- Carries a BMX pedal's turning body on the crank; 40,000 a year of this, the left.
- Distances run outward from the crank face.
- Crank: 9/16 inch x 20 left-hand, bore 12.91 to 13.18 mm, countersunk to 14.3 mm, 14 mm thick, face 20 mm across. Tightened to 40 N m by a 6 mm hex key from behind.
- Body: starts at 1.5 mm, with a 19.7 mm bore.
- Seal lip: 14.5 mm bore unstretched, at 3.5 to 4 mm.
- Inner row: 19 balls of 2.381 mm on a 14.73 mm circle at 10.05 mm, contact at 30 degrees; cup hole 13.4 mm.
- Outer cup: 10 mm hole at 96.5 mm.
- M8 x 1 cone at 98.3 to 105.8 mm, then a 1 mm washer (tab 2.1 mm wide, reaching 2.85 mm from the axis) and a 4 mm locknut. Cap at 113 mm.
- Loads: 1,500 N at 58 mm once; 900 N there for 100,000 turns; at worst 900 N at 101.5 mm, which puts 921 N on the outer row at 99.4 mm.
- Rain and salt outside the seal.

Bending and a hard ball race decide this piece. It is 16MnCr5, cold forged, with rolled threads and carburised only at the race, so neck and shank stay tough. Black zinc protects it.

- **Crank joint:** the thread runs into a 12.7 mm neck that clears the smallest bore. A fillet of R2 and R0.5 ends at 14.1 mm, within the countersink, so the 18 mm collar seats. The neck sees at most 900 N x 102.8 mm / 201 mm³ = 460 MPa in bending.
- **Race:** its 1.4 mm radius is wider than the ball's, so the balls stay in it as the spindle bends. It leaves 12.26 mm of steel.
- **Shank:** 11 mm tapering to 9 mm. At its thick end it sees 921 N x 74 mm / 131 mm³ = 520 MPa, so it yields before the race.
- **Seal land:** 15 mm, ground, which stretches the lip by 0.5 mm.
- **Tip:** M8 x 1 with a keyway 2.5 mm wide, whose floor clears the washer's tab by 0.25 mm.

The model, in CadQuery:

```python
"""Spindle. It stands on its crank end at z = 0; the crank face, from which the brief counts, lies at z = 12.5."""

from math import cos, radians, sin
import cadquery as cq

CONTACT, RACE_ARC, LAND_LEAD = 30, 70, 0.8  # each cone's race spans RACE_ARC degrees, then slopes up to its land
BALL_PLAY = 0.02  # at each race: 0.14 of end play in all, which leaves the pedal's nylon body room to swell
CUP_D = 19.5
CUP_WALL = 1.15


class Row:
    """A row of loose balls. Its cup is seated at seat_z above the spindle's end, and opens up (way 1) or down (-1)."""

    def __init__(self, ball_d, balls, race_r, cup_hole, land_d, seat_z, way):
        self.ball_d, self.balls, self.race_r = ball_d, balls, race_r
        self.cup_hole, self.land_d, self.seat_z = cup_hole, land_d, seat_z
        shift = race_r - ball_d / 2 - BALL_PLAY  # from a race's centre to the ball's, along the line of contact
        shift_x, shift_z = shift * cos(radians(CONTACT)), shift * sin(radians(CONTACT))
        self.corner_r = CUP_WALL + race_r  # outside the cup
        self.ball_x, self.ball_z = CUP_D / 2 - self.corner_r + shift_x, seat_z + way * (self.corner_r - shift_z)
        self.race_x, self.race_z = self.ball_x + shift_x, self.ball_z - way * shift_z  # centre of the cone's race
        self.waist_x = self.race_x - race_r
        self.end_x, self.race_h = self.race_x - race_r * cos(radians(RACE_ARC)), race_r * sin(radians(RACE_ARC))


INNER = Row(ball_d=2.381, balls=19, race_r=1.4, cup_hole=13.4, land_d=15, seat_z=25, way=-1)  # small balls leave the spindle thick
CRANK_D, CRANK_PITCH, CRANK_L, NECK_D, NECK_RAMP = 14.29, 1.27, 10.5, 12.7, 0.8
NECK_R, NECK_ARC, SHOULDER_R = 2, 30, 0.5  # a fillet of two radii eases the stress and stays within the crank's countersink
SHOULDER_Z, COLLAR_D, COLLAR_H, COLLAR_EDGE, COLLAR_R = 12.5, 18, 2.5, 0.5, 0.8
KEY_AF, KEY_DEPTH, KEY_SINK_D = 6.08, 8, 7.4  # socket as in ISO 4762, for a 6 mm hex key (ISO 2936)
MARK_D, MARK_W, MARK_DEPTH = 10, 1, 0.3  # a ring in the end face tells the left spindle from the right
SPINDLE_L, SHANK_END_D, SHANK_END_Z = 124.5, 9, 104
SHANK_D, SHANK_Z = 11, 38  # thinner than the hard race, so that a blow bends the tough shank first
TIP_D, TIP_PITCH, TIP_L, TIP_NECK_D = 8, 1, 17, 7.27  # M8 x 1, 6g
KEYWAY_W, KEYWAY_DEPTH, KEYWAY_L, KEYWAY_CUTTER = 2.5, 1.4, 8, 20


def mark():
    """Outline of the ring in the spindle's end face."""
    return [((MARK_D - MARK_W) / 2, 0), (MARK_D / 2, MARK_DEPTH), ((MARK_D + MARK_W) / 2, 0)]


def neck_fillet():
    """Where the fillet leaves the neck, where its two arcs meet, and where it reaches the shoulder."""
    x, z = cos(radians(NECK_ARC)), sin(radians(NECK_ARC))
    start = (NECK_D / 2, SHOULDER_Z - SHOULDER_R - (NECK_R - SHOULDER_R) * z)
    blend = (start[0] + NECK_R * (1 - x), start[1] + NECK_R * z)
    return start, blend, (blend[0] + SHOULDER_R * x, SHOULDER_Z)


crank, neck, collar, land, tip = CRANK_D / 2, NECK_D / 2, COLLAR_D / 2, INNER.land_d / 2, TIP_D / 2
collar_top, tip_z, lead, sink = SHOULDER_Z + COLLAR_H, SPINDLE_L - TIP_L, 0.7 * CRANK_PITCH, KEY_SINK_D / 2
waist, race_end = (INNER.waist_x, INNER.race_z), (INNER.end_x, INNER.race_z - INNER.race_h)
start, blend, end = neck_fillet()

spindle = (
    cq.Workplane("XZ")
    .moveTo(0, SPINDLE_L)
    .lineTo(tip - 0.7 * TIP_PITCH, SPINDLE_L)
    .lineTo(tip, SPINDLE_L - 0.7 * TIP_PITCH)
    .lineTo(tip, tip_z)
    .lineTo(TIP_NECK_D / 2, tip_z)
    .lineTo(SHANK_END_D / 2, SHANK_END_Z)
    .lineTo(SHANK_D / 2, SHANK_Z)
    .lineTo(INNER.waist_x, INNER.seat_z)
    .lineTo(*waist)
    .tangentArcPoint(race_end, relative=False)
    .lineTo(land, race_end[1] - LAND_LEAD)
    .lineTo(land, collar_top + COLLAR_R)
    .tangentArcPoint((land + COLLAR_R, collar_top), relative=False)
    .lineTo(collar, collar_top)
    .lineTo(collar, SHOULDER_Z + COLLAR_EDGE)
    .lineTo(collar - COLLAR_EDGE, SHOULDER_Z)
    .lineTo(*end)
    .tangentArcPoint(blend, relative=False)
    .tangentArcPoint(start, relative=False)
    .lineTo(neck, CRANK_L)
    .lineTo(crank, CRANK_L - NECK_RAMP)
    .lineTo(crank, lead)
    .lineTo(crank - lead, 0)
    .lineTo(sink, 0)
    .lineTo(0, sink)
    .close()
    .revolve(360, (0, 0, 0), (0, 1, 0))
)
ring = cq.Workplane("XZ").polyline(mark()).close().revolve(360, (0, 0, 0), (0, 1, 0))
socket = cq.Workplane("XY").polygon(6, KEY_AF / cos(radians(30))).extrude(KEY_DEPTH)
keyway = (
    cq.Workplane("XZ")
    .center(tip - KEYWAY_DEPTH + KEYWAY_CUTTER / 2, SPINDLE_L)
    .slot2D(2 * KEYWAY_L + KEYWAY_CUTTER, KEYWAY_CUTTER, 90)
    .extrude(KEYWAY_W / 2, both=True)
)

result = spindle.cut(ring).cut(socket).cut(keyway)
```
